Ground plate of a wafer aligner that stands on the deck of a sorter and has to be levelled there.

- Datum: chuck axis and the plate's top face, which lies 22 mm above the deck.
- Deck threads: M6 at 82.5 mm either side, 2 mm in front of the axis, and on the centre line 133 mm in front.
- Two housing walls, 8 mm thick, stand 54.1 mm either side, from 11 mm in front to 48 mm behind. A sensor post, 13 mm thick, stands on the centre line from 64 to 102 mm in front. All three must return to their places after removal.
- Circuit board: holes 72 x 52 mm apart, centred 3 mm behind the axis.
- A 9-way D-sub faces down through the deck, 50 mm behind and 15 mm left. It stands 7 mm proud of its seat.
- An earth lead needs a screw.
- Room: 115 mm either side, 76 mm behind.
- Load: 50 N sideways, 198 mm above the plate.
- 40 a year.

Three deck threads suggest three feet, which stand firmly on any deck. An M6 levelling screw sits beside each fixing screw, 12.5 or 13 mm away, so tightening hardly bends the plate. The 50 N push tips the plate about one rear levelling screw and pulls at the fixing screw opposite, 177.5 mm away, with at most 50 × 220 / 177.5 = 62 N.

The plate is 6061 aluminium, 12 mm thick, milled and anodised. That gives the levelling screws two diameters of thread and leaves 10 mm beneath, where the plug's 7 mm fit. It is 220 mm wide and narrows at 45° to the front screw, since nothing stands on the front corners.

Walls and post are each placed by two 3 mm dowels pressed into the top. M4 screws from below hold them, with heads sunk 4.5 mm, so the housing needs no screws at its foot inside.

Board and earth lead have blind M3 threads, 7 mm deep. Anodising insulates, so it is kept off all threads and dowel holes, and off a 12 mm circle round the earth screw, where the lead's ring lies. The plug hangs under a shaped window with 0.6 mm of play round its shell, between two threads 25 mm apart for its locks.

The model, in CadQuery:

```python
"""Aligner base. Its top lies on z = 0."""

import math
import cadquery as cq

SHEET = 0.91
PRESS = 0.02
PITCH = {2: 0.4, 2.5: 0.45, 3: 0.5, 4: 0.7, 5: 0.8, 6: 1}
CLEAR = {2: 2.4, 2.5: 2.9, 3: 3.4, 4: 4.5, 5: 5.5, 6: 6.6, 8: 9}
COUNTERBORE = {2.5: 5, 3: 6, 4: 8, 5: 10, 6: 12, 8: 15}
DOWEL_D, DOWEL_L, DOWEL_OUT = 3, 8, 3  # pressed in one piece, it stands so far into the next
DOWEL_SEAT = DOWEL_L - DOWEL_OUT + 1
DSUB9_LOCKS, DSUB9_BACK = 25, 19.3
DSUB_BACK, DSUB_SLANT, DSUB_PLAY = 10.7, 10, 0.6  # height and flank angle of the rear shell, and its play a side in the window
BOARD_INSET = 4
PLATE_T, PLATE_X, PLATE_BACK, PLATE_TIP = 12, 110, 72, -167.5
PLATE_BOLTS = [(-82.5, -2), (82.5, -2), (0, -133)]  # M6 into the sorter's deck
LEVELLERS = [(-95, -2), (95, -2), (0, -146)]
CASE_X = 59
CHEEK_T = 8
CHEEK_BOLTS = (4, 28)
FRAME_SINK = 4.5
CHEEK_X = CASE_X - SHEET - CHEEK_T  # inner faces
CHEEK_MID = CHEEK_X + CHEEK_T / 2
CHEEK_DOWELS = (-5, 40)
ALIGNER_PLUG_AT = (-15, 50)  # under the plate, over a hole in the sorter's deck
ALIGNER_BOARD, ALIGNER_BOARD_AT, ALIGNER_EARTH = (80, 60), (0, 3), (22, 56)
POST_Y = -64
POST_BOLTS = (4.5, 20)
POST_DOWELS = (12, 28)


def corners(width, depth):
    return [(x * width / 2, y * depth / 2) for x in (-1, 1) for y in (-1, 1)]


def board_holes(size, at=(0, 0)):
    return [(at[0] + x, at[1] + y) for x, y in corners(size[0] - 2 * BOARD_INSET, size[1] - 2 * BOARD_INSET)]


def tapped(body, points, size, depth):
    """A blind thread, with its core hole two pitches deeper."""
    body = body.pushPoints(points).hole(size, depth)
    return body.pushPoints(points).hole(size - PITCH[size], depth + 2 * PITCH[size])


def dsub_back(back, play=0):
    """A D-sub plug's rear shell, or with play its window."""
    high, corner, slant = DSUB_BACK / 2 + play, 3 + play, math.radians(DSUB_SLANT)
    wide = back / 2 + play + corner * (1 / math.tan(math.pi / 4 - slant / 2) - 1)
    narrow = wide - 2 * high * math.tan(slant)
    points = [(narrow, -high), (wide, high), (-wide, high), (-narrow, -high)]
    return cq.Sketch().polygon(points + points[:1]).vertices().fillet(corner).reset()


def frame_bolts():
    """Under the cheeks and the post."""
    return [(x, y) for x in (-CHEEK_MID, CHEEK_MID) for y in CHEEK_BOLTS] + [(0, POST_Y - d) for d in POST_BOLTS]


def base_dowels():
    """Under the cheeks and the post."""
    return [(x, y) for x in (CHEEK_MID, -CHEEK_MID) for y in CHEEK_DOWELS] + [(0, POST_Y - d) for d in POST_DOWELS]


base = (
    cq.Workplane("XY")
    .polyline([
        (0, PLATE_TIP),
        (PLATE_X, PLATE_TIP + PLATE_X),
        (PLATE_X, PLATE_BACK),
        (-PLATE_X, PLATE_BACK),
        (-PLATE_X, PLATE_TIP + PLATE_X),
    ])
    .close()
    .extrude(-PLATE_T)
    .edges("|Z").fillet(20)
    .faces(">Z").edges().chamfer(1)
    .pushPoints(PLATE_BOLTS).cboreHole(CLEAR[6], COUNTERBORE[6], 6.5)
    .pushPoints(LEVELLERS).hole(6)
)
base = tapped(base, board_holes(ALIGNER_BOARD, ALIGNER_BOARD_AT) + [ALIGNER_EARTH], 3, 7)
base = (
    base
    .pushPoints(base_dowels()).hole(DOWEL_D - PRESS, DOWEL_SEAT)
    .pushPoints(frame_bolts()).hole(CLEAR[4])
)
frame_sinks = (
    cq.Workplane("XY", origin=(0, 0, -PLATE_T))
    .pushPoints(frame_bolts())
    .circle(COUNTERBORE[4] / 2)
    .extrude(FRAME_SINK)
)
base = base.cut(frame_sinks)

# D-sub 9
plug = cq.Workplane("XY", origin=(*ALIGNER_PLUG_AT, 0))
window = (
    plug.transformed(rotate=(0, 0, 180))
    .placeSketch(dsub_back(DSUB9_BACK, DSUB_PLAY))
    .extrude(-PLATE_T)
)
locks = plug.rarray(DSUB9_LOCKS, 1, 2, 1).circle(3 / 2).extrude(-PLATE_T)

result = base.cut(window).cut(locks)
```
